- Keeps a track wheel on its fixed journal, and gives the outer side cover a seat.
- Datum: the journal's flat end face. The journal is 21.3 mm in diameter at this face, with a central pilot for a 3.5 mm thread-forming screw and two holes, 3 mm wide, through its 2.5 mm end wall, 6.2 mm to each side of the centre.
- The turning wheel's hub, of acetal and 34 mm across, ends 0.5 mm below the datum and must not come off.
- A half ring in the side cover, bore 36.1 mm, comes on axially from 0.5 mm above the datum. The cover's inner face is at least 11.3 mm above the datum here.
- The track pulls two neighbouring journals together with up to 90 N; the cover resists that through this seat.
- The cover is pushed on by hand, without a view of the seat.
- Pool water with sand.
- 160,000 a year.

This is a shallow acetal cup from a plain two-plate mould. Water does not swell acetal much, but the wheel's hub is acetal too. When that drifts outward it rubs on the disc, and acetal wears much faster on itself than on another plastic. Before it is made, the disc must change to unfilled PBT, which slides well on acetal and shrinks about as much in the mould, so no size changes.

The rim is 36 mm in diameter for its first 3 mm, to fill the cover's half ring, and overlaps the 34 mm hub. Above that it cones in to 32.8 mm at 6.5 mm height, so a cover pushed on blind finds its own centre.

The floor is 2.5 mm thick under the screw. The head lies inside the cup, below its edge, so the cover cannot touch it.

Two pegs of 2.8 mm, 2 mm long, enter the journal's holes. They stop the disc from turning with the hub and loosening its screw. If they alone carried the track's pull, the shear would be 90 N / (2 × 6.2 mm²) = 7 MPa, which acetal and PBT both hold easily.

The model, in build123d:

```python
"""Retaining disc. Keeps a wheel on; its cone leads the side cover's seat over it"""

import math
from build123d import *

ADD = Mode.ADD
WALL = 2.5
CLEAR = {2.9: 3.4, 3.5: 4.2, 4.2: 5.0}
DISC_R = 18


def tan(degrees):
    return math.tan(math.radians(degrees))


def circles(places, d):
    return [(u, v, d) for u, v in places]


def sketch(shape, inset=0):
    """The shape as a face, its edges moved in by inset."""
    if isinstance(shape, tuple):
        return Face(Wire.make_circle(shape[2] / 2 - inset, Plane((*shape[:2], 0))))
    if sum(a[0] * b[1] - a[1] * b[0] for a, b in zip(shape, [*shape[1:], shape[0]])) < 0:
        shape = shape[::-1]
    points, corners = [Vector(*c[:2]) for c in shape], []
    for k, c in enumerate(shape):
        into, out = (points[k] - points[k - 1]).normalized(), (points[(k + 1) % len(shape)] - points[k]).normalized()
        turn = math.atan2(into.cross(out).Z, into.dot(out))
        left = Vector(-into.Y - out.Y, into.X + out.X).normalized()
        at = points[k] + left * (inset / math.cos(turn / 2))
        r = max(c[2] - inset * math.copysign(1, turn), 0.2) if len(c) > 2 and c[2] else 0
        reach = r * math.tan(abs(turn) / 2)
        corners.append((at - into * reach, at + left * math.copysign(r / math.cos(turn / 2) - r, turn), at + out * reach, r))
    edges = []
    for (a, middle, b, r), following in zip(corners, [*corners[1:], corners[0]]):
        edges += [Edge.make_three_point_arc(a, middle, b)] if r else []
        edges += [Edge.make_line(b, following[0])] if (b - following[0]).length > 1e-6 else []
    return Face(Wire(edges))


def plane(axis, at):
    """The sketch plane across an axis: u, v are y, z across x; x, z across y; x, y across z."""
    return {"x": Plane.YZ.offset(at), "y": Plane.XZ.offset(-at), "z": Plane.XY.offset(at)}[axis]


def prisms(axis, start, end, *shapes, draft=0, inset=0):
    """Each shape from start to end along the axis; it narrows toward the end by the draft."""
    less, way = abs(end - start) * tan(draft), Vector(*(float(axis == a) for a in "xyz")) * (end - start)
    if not draft:
        return [Solid.extrude(plane(axis, start) * sketch(s, inset), way) for s in shapes]
    return [Solid.make_cone(s[2] / 2 - inset, s[2] / 2 - inset - less, way.length, Plane(plane(axis, start).from_local_coords(s[:2]), z_dir=way)) if isinstance(s, tuple)
            else Solid.make_loft([(plane(axis, at) * sketch(s, i)).outer_wire() for at, i in ((start, inset), (end, inset + less))], ruled=True) for s in shapes]


def pad(axis, start, end, *shapes, draft=0, inset=0, mode=ADD):
    add(prisms(axis, start, end, *shapes, draft=draft, inset=inset), mode=mode)


def spin(profile, at=(0, 0, 0), mode=ADD):
    """Revolves corners (r, z) about an upright axis."""
    revolve(Pos(*at) * (Plane.XZ * sketch(profile)), Axis(at, (0, 0, 1)), mode=mode)


with BuildPart() as part:
    spin([(CLEAR[3.5] / 2, 0), (DISC_R, 0), (DISC_R - 0.03, 3), (DISC_R - 1.6, 6.5), (DISC_R - 2.8, 6.5), (DISC_R - 3, WALL), (CLEAR[3.5] / 2, WALL)])
    pad("z", 0, -2, *circles([(-6.2, 0), (6.2, 0)], 2.8), draft=2)

result = part.part
```
